- Fixed half of a direct-drive gimbal motor, used on a camera drone's pan and roll axes.
- Datum: the output face; distances run backward along the axis.
- Two 6804 bearings (20 × 32 × 7, 2.3 kN static) carry the shaft. The front one starts at 9.5 mm; the rear one's place is free.
- Stator: 48 mm bore, bonded on from 12.5 to 20.5 mm. Its leads must reach the rear.
- The turning bell, 88 mm across, ends at 22.5 mm.
- Mounting plate at 34 mm: 48.1 mm hole, four M3 screws on a 27.5 mm radius. On the roll axis the next plate stands 15 mm behind its front face; the shaft's nut and encoder magnet take 8.5 mm of this behind the housing, which leaves the housing 6.5 mm at most.
- An encoder ring sits behind the rear bearing, on three M2.5 screws at 19.5 mm radius.
- A 5 mm dowel on the shaft, at 20 mm radius, reaches 12.1 mm back. It must stop roll at 45° each way. The same cuts should serve a tilt drive, with the dowel opposite: 45° and 90°.
- Load: 24 N m tilting moment with 144 N across. 400 a year.

The tilting moment decides the length. If the housing ended at the plate's face, the bearing centres would be 17.5 mm apart and the front one would take 24 / 0.0175 + 144 = 1.5 kN. A spigot 5.5 mm long behind the face moves the rear bearing back to 23 mm, which brings this down to 1.2 kN, half the rating. The spigot also centres the drive in its plate.

Aluminium 6061-T6 is turned from a billet. The bearing seats are 31.99 mm, a light press, against a shoulder 16 mm long. The stator sits on a 47.92 mm tube, which leaves room for adhesive.

The rim is 92 mm across and starts 0.5 mm behind the bell. Ring pockets take 65 g out of it, but leave 9 mm of depth where the plate's screws enter. Two curved grooves, 5.5 mm wide and 3.5 mm deep, end the dowel's travel. A milled slot lets the leads through to the rear.

The part in FreeCAD (millimetres):

```python
"""Drive housing."""

import math
import FreeCAD as App
import Part
from FreeCAD import Vector

ROLL_RANGE, TILT_RANGE = (-45, 45), (-45, 90)  # from level; tilt is positive downward


def polar(radius, angle):
    return radius * math.cos(math.radians(angle)), radius * math.sin(math.radians(angle))


def circle_of(radius, count, start=0):
    return [polar(radius, start + 360 * k / count) for k in range(count)]


PITCH = {2.5: 0.45, 3: 0.5, 4: 0.7}
STATOR_BORE = 48
STATOR_Z = 12.5
STATOR_H = 8
BEARING_D, BEARING_W, BEARING_Z, BEARING_GAP = 32, 7, 9.5, 4
CHAMBER_Z = BEARING_Z + 2 * BEARING_W + BEARING_GAP
DRIVE_TAIL = 12
HOUSING_D, HOUSING_NOSE, HOUSING_RIM, DRIVE_L, CHAMBER_D = 92, 9, 23, 34, 48
HOUSING_POCKETS = [(26, 43, 25), (32, 43, 31.5)]  # from radius, to radius, floor
INNER_CIRCLE = 20
DOWEL_D = 5
GROOVE_W = 5.5
GROOVE_DEPTH = 3.5
SEAT_TIGHT = 0.01
STOP_GROOVES = [[270 + a for a in ROLL_RANGE], [90 + a for a in TILT_RANGE]]
RETAINER_SCREWS = circle_of(19.5, 3, 60)
RETAINER_THREAD = 6
BACK_SCREWS = circle_of(27.5, 4, 45)
BACK_THREAD = 6.6
LEAD_SLOT_R, LEAD_SLOT = 25, (13, 7)


def housing_outline(tail):
    seat, spigot, floor = (BEARING_D - SEAT_TIGHT) / 2, CHAMBER_D / 2, CHAMBER_Z + tail
    back = [(spigot, DRIVE_L), (spigot, floor - 0.5), (spigot - 0.5, floor)]
    return [(seat + 0.4, HOUSING_NOSE), (23.5, HOUSING_NOSE), (STATOR_BORE / 2 - 0.04, HOUSING_NOSE + 0.5), (STATOR_BORE / 2 - 0.04, STATOR_Z + STATOR_H), (26, STATOR_Z + STATOR_H), (26, HOUSING_RIM),
            (45.5, HOUSING_RIM), (HOUSING_D / 2, HOUSING_RIM + 0.5), (HOUSING_D / 2, DRIVE_L - 3), (43, DRIVE_L), *back, (seat + 0.4, floor), (seat, floor - 0.4),
            (seat, floor - BEARING_W), (14.5, floor - BEARING_W), (14.5, BEARING_Z + BEARING_W), (seat, BEARING_Z + BEARING_W), (seat, HOUSING_NOSE + 0.4)]


def pad(curves, start, end):
    face = Part.Face(Part.Wire([c.toShape() for c in curves]))
    return face.translated(Vector(0, 0, start)).extrude(Vector(0, 0, end - start))


def slot(x, y, length, width, start, end):
    r, h = width / 2, (length - width) / 2
    a, b = Vector(x - h, y - r, 0), Vector(x + h, y - r, 0)
    c, d = Vector(x + h, y + r, 0), Vector(x - h, y + r, 0)
    return pad([Part.LineSegment(a, b), Part.Arc(b, Vector(x + h + r, y, 0), c),
                Part.LineSegment(c, d), Part.Arc(d, Vector(x - h - r, y, 0), a)], start, end)


def holes(points, d, start, end):
    return [Part.makeCylinder(d / 2, abs(end - start), Vector(x, y, min(start, end))) for x, y in points]


def blind_threads(points, d, start, end):
    """Tapped from start to end, and drilled three pitches deeper."""
    return (holes(points, d, start, end)
            + holes(points, d - PITCH[d], end, end + math.copysign(3 * PITCH[d], end - start)))


def turned(profile):
    points = [Vector(x, 0, z) for x, z in profile]
    face = Part.Face(Part.makePolygon(points + points[:1]))
    return face.revolve(Vector(0, 0, 0), Vector(0, 0, 1), 360)


def sleeve(bore, d, start, end):
    base = Vector(0, 0, start)
    return Part.makeCylinder(d / 2, end - start, base).cut(Part.makeCylinder(bore / 2, end - start, base))


def stop_groove(first, last, start, end):
    """The dowel meets the groove's ends at these angles."""
    spare = math.degrees((GROOVE_W - DOWEL_D) / 2 / INNER_CIRCLE)
    first, last = first + spare, last - spare
    middle, r = (first + last) / 2, GROOVE_W / 2

    def at(radius, angle):
        return Vector(*polar(radius, angle), 0)

    inner, outer = INNER_CIRCLE - r, INNER_CIRCLE + r
    first_tip = at(INNER_CIRCLE, first) + at(r, first - 90)
    last_tip = at(INNER_CIRCLE, last) + at(r, last + 90)
    return pad([Part.Arc(at(outer, first), at(outer, middle), at(outer, last)),
                Part.Arc(at(outer, last), last_tip, at(inner, last)),
                Part.Arc(at(inner, last), at(inner, middle), at(inner, first)),
                Part.Arc(at(inner, first), first_tip, at(outer, first))], start, end)


tail = DRIVE_TAIL

floor = HOUSING_POCKETS[0][2]
housing = turned(housing_outline(tail))
for inner, outer, depth in HOUSING_POCKETS:
    housing = housing.cut(sleeve(2 * inner, 2 * outer, HOUSING_RIM, depth))
for ends in STOP_GROOVES:
    housing = housing.cut(stop_groove(*ends, HOUSING_NOSE, HOUSING_NOSE + GROOVE_DEPTH))
housing = housing.cut(slot(LEAD_SLOT_R, 0, *LEAD_SLOT, floor - 0.5, DRIVE_L + tail))
for hole in blind_threads(BACK_SCREWS, 3, DRIVE_L, DRIVE_L - BACK_THREAD):
    housing = housing.cut(hole)
for hole in blind_threads(RETAINER_SCREWS, 2.5, CHAMBER_Z + tail, CHAMBER_Z + tail - RETAINER_THREAD):
    housing = housing.cut(hole)

result = housing.removeSplitter()
Part.show(result)
```
